This is the upright steering shaft of a drone's nose wheel. Heights are from the top of the spring leaf that carries the wheel.
- Leaf: 26 mm wide, fixed from below by two M4 screws 15 mm apart, one ahead of the other.
- The shaft passes an 18 mm hole in the fuselage floor, 25 to 27 mm up. A soft foam ring on the floor, 10 mm high and 12.6 mm in bore when free, hugs it against spray.
- Two plain bushes, 10 mm bore, guide it; their outer flange faces lie at 55 and 107 mm, where the bores have a 0.4 mm chamfer.
- A steering arm with a 10 mm bore sits from 107 to 121 mm. It turns the shaft ± 30° with up to 3 N m, through an M4 set screw that comes from behind at 113 mm.
- The wheel's axle is 155 mm below and 18 mm behind the shaft. Worst bump: 150 N up and 150 N aft, together.
- The leg must not drop out in flight, even if one fastener fails.
- Grit and spray. 60 a year.

The bump bends the shaft most where it enters the lower bush, 210 mm above the axle: 150 N × 210 mm + 150 N × 18 mm = 34 N m. On a 10 mm shaft that is about 350 MPa. Aluminium 6061 would yield, so the stem is 42CrMo4 steel, turned from bar and blackened.

Below the bushes there is room, so the shaft thickens to 16 mm, 1 mm clear of the floor's hole all round. The step at 54.9 mm carries the wheel's upward load on the bush flange with 0.1 mm play. Its inner corner lies right where the bump bends the shaft most: left sharp, it would raise the 350 MPa about 2.5 times or more, and a fatigue crack could start there. So the corner has a 0.4 mm radius, which the bush's chamfer clears. That still raises the stress about 2.1 times, to about 735 MPa, so the bar is bought quenched and tempered. A 26 mm foot matches the leaf and holds two M4 threads, 12 mm deep.

Two things keep the leg in. A clip sits in an 8 mm groove just above the steering arm. The set screw bears on a flat 1 mm deep and 8 mm long, closed at both ends, so it also catches the shaft if the clip is lost.

CAD program (build123d, mm):

```python
"""Nose stem."""

from build123d import *

PITCH = {2: 0.4, 3: 0.5, 4: 0.7, 5: 0.8, 6: 1, 10: 1.5}
STEM_D = 10
STEM_FOOT = (26, 22)
STEM_Z = (-97, 24)
STEM_SCREW_X = 7.5
STEM_END, STEM_CLIP = 4, (8, 16, 1)  # above the steering arm; groove, outside and thickness of a DIN 6799 clip
BLOCK_Z = (-40, 8)
STEM_BUSH = (14, 12, 18, 2)
STEM_CORNER_R = 0.4  # inside the step; the chamfer in the bush's mouth clears it


def block(x, y, z):
    """A box between two values on each axis."""
    return Solid.make_box(x[1] - x[0], y[1] - y[0], z[1] - z[0], Plane((x[0], y[0], z[0])))


def aimed(point, way, x_dir=None):
    """The place at point whose z axis runs along way."""
    return Location(Plane(point, x_dir=x_dir, z_dir=way))


def turned(profile):
    """A piece revolved about z from corners (r, z)."""
    with BuildPart() as piece:
        with BuildSketch(Plane.XZ):
            Polygon(*profile, align=None)
        revolve(axis=Axis.Z)
    return piece.part


def blind_thread(at, way, d, depth):
    """A tapped blind hole: the thread, the tap drill's run-on and its point."""
    core, deep = (d - PITCH[d]) / 2, depth + 3 * PITCH[d]
    return aimed(at, way) * turned([(0, 0), (d / 2, 0), (d / 2, depth), (core, depth), (core, deep), (0, deep + 0.6 * core)])


STEM_TOP = STEM_Z[1] - STEM_Z[0]  # of the steering arm
STEM_L, STEM_SHOULDER, STEM_FLAT = STEM_TOP + STEM_END, BLOCK_Z[0] - STEM_BUSH[3] - 0.1 - STEM_Z[0], (4, STEM_TOP - 12, STEM_TOP - 4)
STEM_GROOVE = STEM_TOP + 0.05, STEM_TOP + STEM_CLIP[2] + 0.1
NOSE_STEM = [(0, 0), (STEM_FOOT[0] / 2 - 0.5, 0), (STEM_FOOT[0] / 2, 0.5), (STEM_FOOT[0] / 2, STEM_FOOT[1] - 5), (8, STEM_FOOT[1]), (8, STEM_SHOULDER), (STEM_D / 2, STEM_SHOULDER),
             (STEM_D / 2, STEM_L - 0.6), (STEM_D / 2 - 0.6, STEM_L), (0, STEM_L)]

with BuildPart() as stem:
    add(turned(NOSE_STEM))
    fillet([edge for edge in edges().filter_by(GeomType.CIRCLE) if abs(edge.center().Z - STEM_SHOULDER) < 0.01 and edge.radius < STEM_D / 2 + 1], STEM_CORNER_R)  # the bump bends the stem most here
    add(block((STEM_FLAT[0], 10), (-10, 10), STEM_FLAT[1:]), mode=Mode.SUBTRACT)  # for the set screw, with a shoulder at both ends
    add(turned([(r, z) for r, ends in ((STEM_CLIP[0] / 2, STEM_GROOVE), (STEM_D, STEM_GROOVE[::-1])) for z in ends]), mode=Mode.SUBTRACT)  # the leg hangs on a clip
    add([blind_thread((side * STEM_SCREW_X, 0, 0), (0, 0, 1), 4, 12) for side in (-1, 1)], mode=Mode.SUBTRACT)

result = stem.part
```
